Please design the fixed base of a welding robot, 1,500 a year. The datum is the centre of a flat pedestal plate, x forward, z up. The plate is 450 mm wide, from x = -500 to 250, with M16 threads at x, y = ±150.

The swivel gearbox sits at z = 142: register 160 mm, twelve M10 threads on a 118 mm circle facing down, 8 mm dowel at x = 72. Its case turns with the turret: 182 mm across down to z = 146, and 222 mm, with its screw heads, above z = 166. A cable tube, 58 mm outside and 52 mm inside, is pressed in on the axis.

The turret's underside turns at z = 192. A stop pin hangs from it at radius 134, with a 24 mm sleeve, down to z = 152. It must be caught just past ±170°, with 27 kN at z = 162.

Cables enter at the back through a panel 172 mm wide, from z = 4 to 128. The gearbox brings up to 4.2 kN m of tilt. Expect spatter and dust.

The base stands still, so weight costs nothing at the motors, and stiffness counts. Grey iron, sand cast round one core, gives both cheaply. The pedestal closes the drum's underside, so I leave it open: the core comes out there, and the gearbox screws go in there.

A drum with 8 mm walls carries the gearbox. Its deck is 20 mm thick under the screws, so M10 × 35 reach 15 mm into the gearbox. The rim ends at z = 190, 2 mm below the turret. A box 132 mm high runs back to x = -405 for the panel.

The foot is 24 mm thick at its bolts. A tilt of 4.2 kN m pulls two of them with 4,200 / (2 × 0.3) = 7 kN each, or one with 10 kN if it acts across the corners.

A cast lug 18 mm wide stands at the back. It meets the sleeve 9 + 12 = 21 mm off centre, which at radius 134 is 9°, so the turret stops at about 171°. Four drain holes also hold the casting down for milling.

The model, in build123d:

```python
"""Base."""

import functools
import math
from collections import namedtuple
from build123d import *

Flat = namedtuple("Flat", "face outline level stock")
Bore = namedtuple("Bore", "face at d top floor cored lead boss", defaults=(0, 0, 0))  # a boss is left standing in its middle
Notch = namedtuple("Notch", "face start end top floor")
Holes = namedtuple("Holes", "face at d top depth pitch through", defaults=(0, True))
PITCH = {3: 0.5, 4: 0.7, 5: 0.8, 6: 1, 8: 1.25, 10: 1.5, 12: 1.75, 14: 2}
CLEAR = {3: 3.4, 4: 4.5, 5: 5.5, 6: 6.6, 8: 9, 10: 11, 16: 18}
CENTRE = [(0, 0)]
DRAFT = 1.5
DRILL_POINT = 140
NOTCH_WIDTH = 4
DOWELS = {4: 10, 6: 16, 8: 20}


def polar(r, angle, about=(0, 0)):
    return about[0] + r * math.cos(math.radians(angle)), about[1] + r * math.sin(math.radians(angle))


def circle_of(n, pcd, start=0, about=(0, 0)):
    return [polar(pcd / 2, start + 360 * k / n, about) for k in range(n)]


def grid(us, vs):
    return [(u, v) for u in us for v in vs]


def oblong(u0, u1, v0, v1, r):
    return [(u0 + r, v0 + r, r), (u1 - r, v0 + r, r), (u1 - r, v1 - r, r), (u0 + r, v1 - r, r)]


def tapped(face, at, d, top, depth, through=False, pitch=None):
    return Holes(face, at, d, top, depth, pitch or PITCH[d], through)


def dowel_holes(face, at, d, top, play=0):
    return Holes(face, at, d + play, top, DOWELS[d] / 2 + 1, 0, False)


def zero_notch(face, centre, angle, inner, outer, top, depth=4):
    """One of the two notches across a joint. With the axis at zero, a 4 mm gauge lies in both."""
    return Notch(face, polar(inner, angle, centre), polar(outer, angle, centre), top, top - depth if face[0] == "+" else top + depth)


Cycloid = namedtuple("Cycloid", "name ratio od flange pcd count screw pilot below above carrier face carrier_pcd carrier_count carrier_screw sleeve grams")
J1_REDUCER = Cycloid("hollow cycloidal reducer 50C, 32.5 to 1, 490 N m, main bearings for 1764 N m", 32.5, 222, 18, 204, 8, 8, 182, 18, 46, 160, 50, 118, 12, 10, 76, 14600)
J2_REDUCER = Cycloid("cycloidal reducer 60N, 120 to 1, 600 N m, main bearings for 2000 N m", 120, 183, 18, 168, 12, 8, 151, 17, 38, 134, 47, 86, 12, 10, 36, 8900)
J3_REDUCER = Cycloid("cycloidal reducer 25N, 120 to 1, 245 N m, main bearings for 784 N m", 120, 133, 14, 123, 16, 5, 113, 16, 35, 98, 44, 54, 10, 8, 29, 3800)
CASE_SPOTS = {r: circle_of(r.count, r.pcd, 180 / r.count) for r in (J1_REDUCER, J2_REDUCER, J3_REDUCER)}
CARRIER_SPOTS = {r: circle_of(r.carrier_count, r.carrier_pcd) for r in CASE_SPOTS}
CARRIER_DOWELS = {J1_REDUCER: [(72, 0)], J2_REDUCER: [(-58, 0)], J3_REDUCER: circle_of(2, 84)}
DECK_Z = 192
CARRIER_Z = DECK_Z - J1_REDUCER.face
STOCK, BASE_R, BASE_WALL, FOOT_H, BOX_END, BOX_H = 3, 162, 8, 24, -405, 132
FOOT, ANCHORS = oblong(-178, 178, -178, 178, 28), grid((-150, 150), (-150, 150))
BASE_BOX = oblong(BOX_END - 50, -100, -92, 92, 22)  # runs on into the core's print
BOX_CHAMFER = 1  # cast round the panel's face, where the chamfer mill doesn't reach
BASE_DECK_Z = CARRIER_Z - 20  # seat of the carrier's screws
PANEL_SPOTS = grid((-77, 77), (14, 66, 118))
BASE_EARTH_AT = polar(41, -135)
BASE_CUTS = {
    "sole": Flat("-Z", oblong(-460, 250, -250, 250, 10), 0, STOCK),
    "screw seat": Bore("-Z", CENTRE, 148, BASE_DECK_Z - STOCK, BASE_DECK_Z, 52),
    "rim": Flat("+Z", [(0, 0, 220)], DECK_Z - 2, STOCK),
    "register face": Bore("+Z", CENTRE, 190, CARRIER_Z + 6, CARRIER_Z + 3, 52),
    "carrier register": Bore("+Z", CENTRE, J1_REDUCER.carrier, CARRIER_Z + 3, CARRIER_Z, 52, 0.5),
    "tube seat": Bore("+Z", CENTRE, 58, CARRIER_Z, BASE_DECK_Z - 4, 52, 0.5),
    "carrier holes": Holes("+Z", CARRIER_SPOTS[J1_REDUCER], CLEAR[10], CARRIER_Z, 23),
    "dowel hole": dowel_holes("+Z", CARRIER_DOWELS[J1_REDUCER], 8, CARRIER_Z),
    "zero notch": zero_notch("+Z", (0, 0), -90, 146, 160, DECK_Z - 2),
    "earth thread": tapped("-Z", [BASE_EARTH_AT], 6, BASE_DECK_Z, 12),
    "drain holes": Holes("+Z", circle_of(4, 260, 45), 6.6, CARRIER_Z - 2, 14),
    "box threads": tapped("+Z", grid([-340], (-66, -36)), 6, BOX_H, BASE_WALL, True),  # for the user's cable clamp
    "anchor seats": Bore("+Z", ANCHORS, 36, FOOT_H + 2, FOOT_H),
    "anchor holes": Holes("-Z", ANCHORS, CLEAR[16], 0, FOOT_H + 2),
    "panel face": Flat("-X", oblong(-140, 140, -50, 180, 10), BOX_END, STOCK),
    "panel threads": tapped("-X", PANEL_SPOTS, 5, BOX_END, 11),
}
Stop = namedtuple("Stop", "name depth neck reach")
MAIN_STOP = Stop("Stop pin", 50, 22, 40)
STOP_LEVER = {"J1": 30, "J2": 25, "J3": 14}
BASE_LUG, BASE_PLINTH = [(-165, 0, 9), (-104, 0, 9)], [(-150, 0, 26), (-120, 0, 26)]


def direction(face):
    return Vector(*[(face[1] == a) * (1 if face[0] == "+" else -1) for a in "XYZ"])


def point(face, spot, level):
    xyz = list(spot[:2])
    xyz.insert("XYZ".index(face[-1]), level)
    return Vector(*xyz)


def seat(face, spot=(0, 0), level=0, spin=0):
    """A place on a face, with z looking out of it."""
    return Plane(point(face, spot, level), (0, 1, 0) if face[1] == "X" else (1, 0, 0), direction(face)).location * Rot(0, 0, spin)


def arcs(outline, inset=0):
    """Start, middle, end and radius of each bend of an outline."""
    rings = [(Vector(u, v), r - inset) for u, v, r in outline]
    normals = [math.atan2((b - a).Y, (b - a).X) - math.acos((ra - rb) / (b - a).length) for (a, ra), (b, rb) in zip(rings, rings[1:] + rings[:1])]
    out = []
    for (centre, r), before, after in zip(rings, normals[-1:] + normals[:-1], normals):
        turn = (after - before) % math.tau if r > 0 else -((before - after) % math.tau)
        out.append((*[polar(r, math.degrees(before + turn * f), tuple(centre)) for f in (0, 0.5, 1)], r))
    return out


def rim(outline, axis="Z", level=0, inset=0):
    if len(outline) == 1:
        return Wire.make_circle(outline[0][2] - inset, Plane(seat("+" + axis, outline[0], level, 250)))
    bends, edges = [(*[point(axis, p, level) for p in bend[:3]], bend[3]) for bend in arcs(outline, inset)], []
    for (start, middle, end, r), following in zip(bends, bends[1:] + bends[:1]):
        if abs(r) > 1e-6:
            edges.append(Edge.make_three_point_arc(start, middle, end))
        edges.append(Edge.make_line(end, following[0]))
    return Wire(edges)


def sketch(outline, axis="Z", level=0, inset=0):
    return Face(rim(outline, axis, level, inset))


def prism(outline, axis, start, end, inset=0):
    return Solid.extrude(sketch(outline, axis, start, inset), direction("+" + axis) * (end - start))


def drafted(outline, start, end, edge=0, inset=0, draft=DRAFT, axis="Y"):
    """An outline drawn from one level to another with draft, its far edge rounded."""
    solid = Solid.make_loft([rim(outline, axis, start, inset), rim(outline, axis, end, inset + abs(end - start) * math.tan(math.radians(draft)))], True)
    far = solid.faces().sort_by(Axis((0, 0, 0), direction("+" + axis)))[-1 if end > start else 0]
    return solid.fillet(edge, far.edges()) if edge else solid


def broken(section):
    """A section with its chamfers drawn out."""
    out = []
    for before, p, after in zip(section[-1:] + section[:-1], section, section[1:] + section[:1]):
        here = Vector(*p[:2])
        out += [tuple(here + (Vector(*q[:2]) - here).normalized() * p[2])[:2] for q in (before, after)] if len(p) > 2 else [p]
    return out


def half_section(section):
    return Face(Wire.make_polygon([(r, 0, z) for r, z in broken(section)]))


def round_body(section, face="+Z", spot=(0, 0), level=0):
    return Solid.revolve(half_section(section), 360, Axis.Z).moved(seat(face, spot, level, 250))


def rod(d, axis, spot, start, end):
    return prism([(*spot, d / 2)], axis, start, end)


def drill_depth(holes):
    """How deep the drill's full diameter goes."""
    if holes.through:
        return holes.depth + 0.5 + 3.5 * holes.pitch
    return holes.depth + 2 * holes.pitch


def cuts(*features):
    """What the machines take away for these flats, notches, bores and holes."""
    out = []
    for f in features:
        way = 1 if f.face[0] == "+" else -1
        if isinstance(f, Flat):
            out.append(prism(f.outline, f.face[1], f.level, f.level + way * (f.stock + 0.5)))
            continue
        if isinstance(f, Notch):
            out.append(prism([(*end, NOTCH_WIDTH / 2) for end in (f.start, f.end)], f.face[1], f.floor, f.top + way * 0.5))
            continue
        r = f.d / 2
        if isinstance(f, Bore):
            depth = abs(f.top - f.floor)
            section = [(f.boss / 2, 0), (f.boss / 2, -depth), (r, -depth)] + ([(r, -f.lead), (r + f.lead, 0)] if f.lead else [(r, 0)])
        else:
            core, depth, thread = r - f.pitch / 2, drill_depth(f), f.depth + 2 * f.pitch * f.through
            section = [(0, 0), (0, -depth - core / math.tan(math.radians(DRILL_POINT / 2))), (core, -depth)] + [(core, -thread), (r, -thread)] * bool(f.pitch) + [(r, 0)]
        out += [round_body(section, f.face, spot, f.top) for spot in f.at]
    return out


def blended(body, other, radius):
    """Two cast bodies as one, with a fillet where they meet."""
    whole = body + other
    return whole.solid().fillet(radius, new_edges(body, other, combined=whole))


@functools.cache
def base_body():
    top = DECK_Z - 2 + STOCK
    drum = drafted([(0, 0, BASE_R)], -STOCK, top, axis="Z")
    box = drafted(BASE_BOX, -STOCK, BOX_H, 10, axis="Z")
    well = drafted([(0, 0, BASE_R - BASE_WALL - 5)], top, CARRIER_Z - 2, 6, axis="Z")
    well -= [drafted([(0, 0, 92)], CARRIER_Z - 3, CARRIER_Z + 6, draft=10, axis="Z"), drafted(BASE_LUG, CARRIER_Z - 3, DECK_Z - STOP_LEVER["J1"] + 2, 2, axis="Z")]
    well -= drafted(BASE_PLINTH, CARRIER_Z - 3, DECK_Z - MAIN_STOP.reach - 3, 2, axis="Z")
    with BuildPart() as body:
        add(blended(drum, box, 8))
        add(drafted(FOOT, -STOCK, FOOT_H + 2, 4, axis="Z"))
        add(well, mode=Mode.SUBTRACT)
    return body.part


@functools.cache
def base_core():
    box = drafted(BASE_BOX, -STOCK, BOX_H, 10, axis="Z")
    poured = box.split(Plane.YZ.offset(BOX_END - STOCK))
    poured = poured.chamfer(STOCK + BOX_CHAMFER, None, poured.faces().sort_by(Axis.X)[0].edges().sort_by(Axis.Z)[1:])
    with BuildPart() as core:
        add(drafted([(0, 0, BASE_R - BASE_WALL)], -STOCK, BASE_DECK_Z + 5, 10, axis="Z"))
        add(drafted([(0, 0, 74)], BASE_DECK_Z + 6, BASE_DECK_Z - STOCK, draft=15, axis="Z"), mode=Mode.SUBTRACT)
        add(drafted(oblong(BOX_END + 14, -100, -84, 84, 12), BASE_WALL, BOX_H - BASE_WALL, 6, axis="Z"))
        add(prism(oblong(-68, 68, 18, 114, 12), "X", BOX_END - 10, BOX_END + 30))
        add(box - poured)
        add(rod(52, "Z", (0, 0), BASE_DECK_Z - 10, CARRIER_Z + 6))
    return core.part


body = base_body()
cores = [base_core()]
features = BASE_CUTS

with BuildPart() as piece:
    add(body)
    add(cores, mode=Mode.SUBTRACT)
    add(cuts(*features.values()), mode=Mode.SUBTRACT)

result = piece.part
```
